On the front of a small wooden case, a plate carries the stud that a sprung flap snaps over. Measure from the stud's axis and the wood's surface. The case's rim is 5 mm above the axis and its underside 10 mm below. Two 2 mm screws with 3.8 mm heads go in 9.5 mm to either side, level with the stud. The stud's shoulder must sit 1.21 mm off the wood, and the flap must come to rest at that same height, 2.2 mm below the axis. The stud has a 1.8 mm shank, made for a grip of 0.76 mm, and its riveted end, 2.6 mm across and 0.4 mm high, must not press on the wood. Freeing the flap pulls the stud outwards with about 21 N. The plate is in plain view, and 100,000 are wanted each year.

One pressed boss answers three demands here. It rises 0.45 mm from 0.76 mm strip, which brings the shoulder to 1.21 mm. Its flat top, 4.4 mm across, stops the flap 2.2 mm below the axis. The hollow behind it is 0.45 mm deep, so the 0.4 mm rivet head clears the wood.

The plate is soft DC01 steel, which takes the embossing, made in a progressive die and brass plated for looks. It is about 28 mm long and 8.4 mm wide, with rounded, pointed ends. That width keeps it below the rim, and the length leaves metal beyond the screws.

The screw holes are 2.1 mm, close enough on 2 mm screws to place the stud without adjustment. The stud's hole is 1.9 mm. The two screws share the 21 N evenly, because the stud stands midway between them.

The part in FreeCAD (millimetres):

```python
"""Catch plate."""

import FreeCAD as App
import Part
from FreeCAD import Vector

STRIP_T = 0.76
PLATE_L, PLATE_W = 28, 8.4
PLATE_END = [(PLATE_L / 2 - 2.8, PLATE_W / 2, 2), (PLATE_L / 2 - 1.6, 1.7, 1.2), (PLATE_L / 2 + 0.3, 0, 0.7)]
CLASP_HOLE_D, CLASP_HOLE_X = 2.1, 9.5
CLASP_HOLES = [(-CLASP_HOLE_X, 0), (CLASP_HOLE_X, 0)]
BOSS_D, BOSS_H = 4.4, 0.45
STUD_HOLE = 1.9


def mirrored(side):
    """The corners of a side, followed by those of its mirror image across the y axis."""
    return side + [(-x, y, r) for x, y, r in reversed(side)]


def plate_corners():
    """The plate's outline, from the top right clockwise."""
    return mirrored(PLATE_END + [(x, -y, r) for x, y, r in PLATE_END[-2::-1]])


points = [Vector(x, y, 0) for x, y, r in plate_corners()]
plate = Part.Face(Part.makePolygon(points + points[:1])).extrude(Vector(0, 0, STRIP_T))
for x, y, r in PLATE_END:
    # only the upright edges have their middle at half the thickness
    corners = [
        e for e in plate.Edges
        if abs(e.CenterOfMass.z - STRIP_T / 2) < 0.01 and abs(abs(e.CenterOfMass.x) - x) < 0.01
    ]
    plate = plate.makeFillet(r, corners)
for x, y in CLASP_HOLES:
    plate = plate.cut(Part.makeCylinder(CLASP_HOLE_D / 2, STRIP_T + 2, Vector(x, y, -1)))

# the embossed boss stops the flap and hides the rivet
boss = Part.makeCone(BOSS_D / 2 + BOSS_H, BOSS_D / 2, BOSS_H)
plate = plate.fuse(boss.translated(Vector(0, 0, STRIP_T))).cut(boss)
plate = plate.cut(Part.makeCylinder(STUD_HOLE / 2, STRIP_T + BOSS_H + 2, Vector(0, 0, -1)))

result = plate
Part.show(result)
```
